- Purpose: give a fuel tap a sound, tight seat under a mower's petrol tank.
- The tank's lowest part is a trough of 1.5 mm steel sheet, 70 mm wide, with a flat underside. Datum: the underside's centreline.
- The outlet is a 12 mm hole, 13 mm behind the centreline. The trough's rear bend takes up the last 3.5 mm of its width.
- The tap has an M12 x 1.5 stub, 13.5 mm long. It seals on a ring 18 mm across and 1.5 mm thick.
- Loads: tightening by spanner, and tugs on the hose.
- Petrol inside, vibration, wet grass outside.
- 300 a year.

Sheet of 1.5 mm holds barely one turn of an M12 x 1.5 thread, so the tap needs a thicker seat. A short piece of S235 bar, turned and welded under the hole, provides it.

With its seal in place the stub enters 12 mm, a full thread diameter. The boss is 14 mm long, so the stub ends 2 mm short of the tank's sheet and the seal always closes first. At 24 mm outside, the end face supports the whole 18 mm seal. 6.5 mm of flat sheet is left for the weld beside the trough's bend.

The thread is cut through after welding, as heat would distort a finished one. The face and thread are masked from the powder coat. The lower outer edge has a 0.5 mm chamfer.

The part in build123d (millimetres):

```python
"""Outlet boss. Its welded end is z = 0, centred on the outlet hole, and z points down."""

from build123d import *

LEAD_IN = 0.5  # chamfer on the lower outer edge
OUTLET_D = 24
OUTLET_L = 14


def outline(corners):
    """A polygon; a corner (u, v, radius) is rounded."""
    with BuildSketch() as flat:
        Polygon(*[c[:2] for c in corners], align=None)
        for u, v, *radius in corners:
            if radius and radius[0]:
                fillet(flat.vertices().sort_by_distance((u, v, 0))[0], radius[0])
    return flat.sketch


def turned(profile):
    """A half section (radius, z, corner radius) revolved about z."""
    with BuildPart() as part:
        with BuildSketch(Plane.XZ):
            add(outline(profile))
        revolve(axis=Axis.Z)
    return part.part


r = OUTLET_D / 2

result = turned([(6, 0), (r, 0), (r, OUTLET_L - LEAD_IN), (r - LEAD_IN, OUTLET_L), (6, OUTLET_L)])  # tapped M12 x 1.5
```
